A frog robot of 375 g stands on one foot at a time, and this plate is the upper layer of that foot, closed from below by a sole of the same outline. With x outboard and y to the rear from the point under the ankle, one 3 mm upright enters it with two 9 x 3 mm tabs at x = -7.6 and 18.4, y = -12.5, and another with two 4.5 x 3 mm tabs at x = ±7.75, y = 17.5; M3 screws from below pull them down at (5.4, -12.5) and (0, 17.5). On one foot the centre of mass lies about 7 mm inboard of the ankle, and the other foot's space begins 18 mm inboard. It should look like a frog's foot and let light through, and one shape should fit left and right: 6,000 a year, without moulds.

The foot must be broad for balance yet narrow on the inside. I laser-cut it from 3 mm clear acrylic, as a flat plate with no upper or lower side, so turning it over gives the other foot.

The inner edge runs straight at x = -14.5, twice as far in as the centre of mass. Only the inner toe reaches 16.5 mm, within the 18 mm allowed. Outboard, where nothing is in the way, the foot reaches 33.5 mm.

Four round toes, 7.4 mm across at 14.2 mm pitch, make the frog's foot. The webs between them have 3 mm radii, since sharp inner corners start cracks in acrylic. For the same reason the eight inner corners where the round toes meet the foot's edges, which would otherwise be sharp, have 1 mm radii. The sole's designer is asked for the same eight radii, so that the outlines match. The slots keep square corners for their square tabs. With its round heel the foot is 79 mm long.

The slots are 0.3 mm larger than the tabs each way. The one nearest the inner edge leaves 2.25 mm, the plate's narrowest land there. Two 3.2 mm holes pass the screws.

The part in FreeCAD (millimetres):

```python
"""Foot plate."""

import FreeCAD as App
import Part
from FreeCAD import Vector

T = 3.0
SLOT_PLAY = 0.3
CORNER_R = 1.0
M3_HOLE = 3.2
BUSH_L = 4.0
SERVO_MID = 5.4
SPLINE_TOP = 11.5
LEG_W = 20.0
LEG_TAB = 4.5
LEG_Y = 21.0
LEG_FACE = LEG_Y + T / 2
EAR_Y = SPLINE_TOP - LEG_FACE
PIVOT_Y = LEG_Y - BUSH_L / 2 - T / 2
UPRIGHT_W = 35.0
UPRIGHT_TAB = 9.0
TOE_X, TOE_Y, TOE_PITCH, TOE_D, TOES = -12.8, -41.5, 14.2, 7.4, 4
WEB_TIP, WEB_ROOT, WEB_R = -44.0, -30.0, 3.0
FOOT_IN, FOOT_OUT, HEEL_OUT, HEEL_Y, HEEL_END, HEEL_R = -14.5, 31.0, 25.0, 22.0, 34.0, 10.0
FOOT_SCREWS = [(SERVO_MID, EAR_Y - T / 2), (0, PIVOT_Y)]


def upright_edges(shape, y_min, y_max):
    """The edges along Z that stand between two Y positions."""
    return [e for e in shape.Edges if e.BoundBox.ZLength > T / 2 and y_min <= e.CenterOfMass.y <= y_max]


def foot_outline():
    """The left foot from above: four round toes with webs between them, and a round heel."""
    toes = [TOE_X + k * TOE_PITCH for k in range(TOES)]
    webs = [point for x in toes[:-1] for point in ((x, WEB_TIP), (x + TOE_PITCH / 2, WEB_ROOT))]
    points = [(FOOT_IN, HEEL_Y), (FOOT_IN, TOE_Y), *webs, (toes[-1], WEB_TIP), (FOOT_OUT, TOE_Y), (HEEL_OUT, HEEL_Y)]
    sides = Part.makePolygon([Vector(x, y, 0) for x, y in points])
    heel = Part.Arc(
        Vector(HEEL_OUT, HEEL_Y, 0),
        Vector((FOOT_IN + HEEL_OUT) / 2, HEEL_END, 0),
        Vector(FOOT_IN, HEEL_Y, 0),
    ).toShape()
    foot = Part.Face(Part.Wire(sides.Edges + [heel])).extrude(Vector(0, 0, T))
    foot = foot.makeFillet(HEEL_R, upright_edges(foot, HEEL_Y - 1, HEEL_Y + 1))
    foot = foot.makeFillet(WEB_R, upright_edges(foot, WEB_ROOT - 1, WEB_ROOT + 1))
    # each toe's seam is turned towards the heel, inside the foot
    toe = Part.makeCylinder(TOE_D / 2, T).rotated(Vector(0, 0, 0), Vector(0, 0, 1), 90)
    return foot.multiFuse([toe.translated(Vector(x, TOE_Y, 0)) for x in toes]).removeSplitter()


plate = foot_outline()

for (x, y), width, lug in zip(FOOT_SCREWS, (UPRIGHT_W, LEG_W), (UPRIGHT_TAB, LEG_TAB)):
    slot_l, slot_w = lug + SLOT_PLAY, T + SLOT_PLAY
    for side in (-1, 1):
        slot_x = x + side * (width - lug) / 2
        plate = plate.cut(Part.makeBox(slot_l, slot_w, T + 2, Vector(slot_x - slot_l / 2, y - slot_w / 2, -1)))

toe_corners = upright_edges(plate, TOE_Y + 1, TOE_Y + TOE_D / 2)
plate = plate.makeFillet(CORNER_R, toe_corners)  # the eight inner corners where the toes meet the foot's edges

for x, y in FOOT_SCREWS:
    plate = plate.cut(Part.makeCylinder(M3_HOLE / 2, T + 2, Vector(x, y, -1)))

result = plate
Part.show(result)
```
